Two batteries in a mobile robot's tray need one clamp across their tops, 60 a year. Measured back from an M6 tie rod at the front, the batteries run from 8 to 258 mm, and the tray's 5 mm back wall follows, with a slot 17 mm wide and 7 mm high. A foam strip between clamp and batteries pushes up with about 250 N. In a collision the batteries slide forward and drag the clamp along, yet it must not leave the slot. A fixed post stands beside it: its side face is 14 mm from the tie rod's line and its rear face is 31 mm back. A fuse holder with two M4 screws 60 mm apart sits on top, centred 144 mm back. Melt water drips in.

One end can hook into the slot, so a single tie rod clamps both batteries. The bar is laser cut from 6 mm S235, 24 mm wide, and zinc plated.

A 16 mm tongue reaches through the 5 mm wall. Sliding forward would unhook it, so a 12 mm square nose on the bar's edge lies 1 mm behind the post and overlaps it by 10 mm. After that 1 mm of travel, 4 mm of tongue is still in the slot. To fit it, the bar is hooked in at a slight angle and swung until the nose is behind the post.

The foam's push bends the bar like a beam on two supports: 250 × 263 / 8 = 8.2 N·m. At a fuse screw hole 20 mm of width remains, so the stress is 68 MPa. The 6 mm thickness also gives the M4 screws enough thread without nuts underneath, where the foam lies.

The model, in FreeCAD:

```python
"""Hold-down bar."""

import FreeCAD as App
import Part
from FreeCAD import Vector

PLATE = 5
CORNER = 3
CLEAR = {3: 3.4, 4: 4.5, 5: 5.5, 6: 6.6, 8: 9, 10: 11, 12: 12.5}  # clearance holes
FRONT_Y = -83
POST = 60
POST_Y = FRONT_Y + POST / 2
TRAY_BACK = 209
BAR_W = 24
BAR_T = 6
BAR_TONGUE = 16
TIE_Y = -54
BAR_NOSE = 12
NOSE_PLAY = 1
FUSE_Y, FUSE_PITCH = 90, 60
LEAD_IN = 0.5


def bar_corners():
    """From the tie bolt toward the tongue that hooks into the tray."""
    shoulder, end = TRAY_BACK - PLATE - LEAD_IN - TIE_Y, TRAY_BACK - TIE_Y
    half = [(BAR_W / 2, -BAR_W / 2), (BAR_W / 2, shoulder), (BAR_TONGUE / 2, shoulder), (BAR_TONGUE / 2, end)]
    return half + [(-x, y) for x, y in half[::-1]]


FUSE_SCREWS = [(0, FUSE_Y - TIE_Y + side * FUSE_PITCH / 2) for side in (-1, 1)]

points = [Vector(x, y, 0) for x, y in bar_corners()]
outline = Part.makePolygon(points + points[:1])
bar = Part.Face(outline).extrude(Vector(0, 0, BAR_T))

# upright edges at the tie bolt end
corners = [e for e in bar.Edges if e.BoundBox.ZLength > BAR_T / 2 and e.CenterOfMass.y < 0]
bar = bar.makeFillet(CORNER, corners)

nose = Part.makeBox(BAR_NOSE, BAR_NOSE, BAR_T, Vector(BAR_W / 2, POST_Y + POST / 2 + NOSE_PLAY - TIE_Y, 0))
bar = bar.fuse(nose).removeSplitter()

holes = [Part.makeCylinder(CLEAR[6] / 2, BAR_T + 2, Vector(0, 0, -1))]
holes += [Part.makeCylinder(2, BAR_T + 2, Vector(x, y, -1)) for x, y in FUSE_SCREWS]
bar = bar.cut(holes)

result = bar
Part.show(result)
```
